- The escape wheel of a toy's speed governor: its points throw a weighted pallet to and fro.
- At 156 turns a minute the pallet has to swing 39 times a second.
- Datum: the star's axis. The pallet pivots 9 mm away.
- The pallet has two nibs, 54° to each side of the line between the axes. At mid-swing their tips are 5.5 mm from the star's axis. In use each moves up to 0.7 mm in and out, one going in as the other comes out. They are steel, 1.52 mm thick.
- Spindle: knurled seat of 2.1 mm, with a 3 mm shoulder to press against.
- Torque under 1 N mm; the contact is a continual light knocking with a trace of oil.
- 100,000 a year.

The rate fixes the points: 156 turns a minute is 2.6 a second, and 39 / 2.6 = 15.

The two nibs are 108° apart, which is four and a half points, so one meets a point while the other faces a gap.

- **Tips:** 5.85 mm from the axis after rounding. A nib that has swung out to 6.2 mm lets a point pass, while one at mid-swing stands in its way.
- **Roots:** at 4.8 mm, which is as far in as a nib swings at most.
- **Rounding:** 0.3 mm on points and roots, so that the knocking does not wear a sharp tip away.

C260 brass runs against the steel nibs with little wear. At this torque 0.61 mm is thick enough, and the nibs cover it fully. Bore and points are stamped in one stroke, so they run true. The 2.0 mm bore presses on the knurl.

The model, in CadQuery:

```python
"""Star wheel."""

from math import cos, radians, sin
import cadquery as cq

STAR_TEETH = 15
BORE_D = 2
STAR_T = 0.61
STAR_R = 6
STAR_ROOT = 4.7


def polar(radius, angle):
    return radius * cos(radians(angle)), radius * sin(radians(angle))


def make_star_wheel():
    points = [polar(STAR_ROOT if k % 2 else STAR_R + 0.1, 180 * k / STAR_TEETH) for k in range(2 * STAR_TEETH)]
    return (
        cq.Workplane("XY")
        .polyline(points)
        .close()
        .extrude(STAR_T)
        .edges("|Z")
        .fillet(0.3)
        .faces(">Z")
        .workplane(origin=(0, 0, 0))
        .hole(BORE_D)
    )


result = make_star_wheel()
```
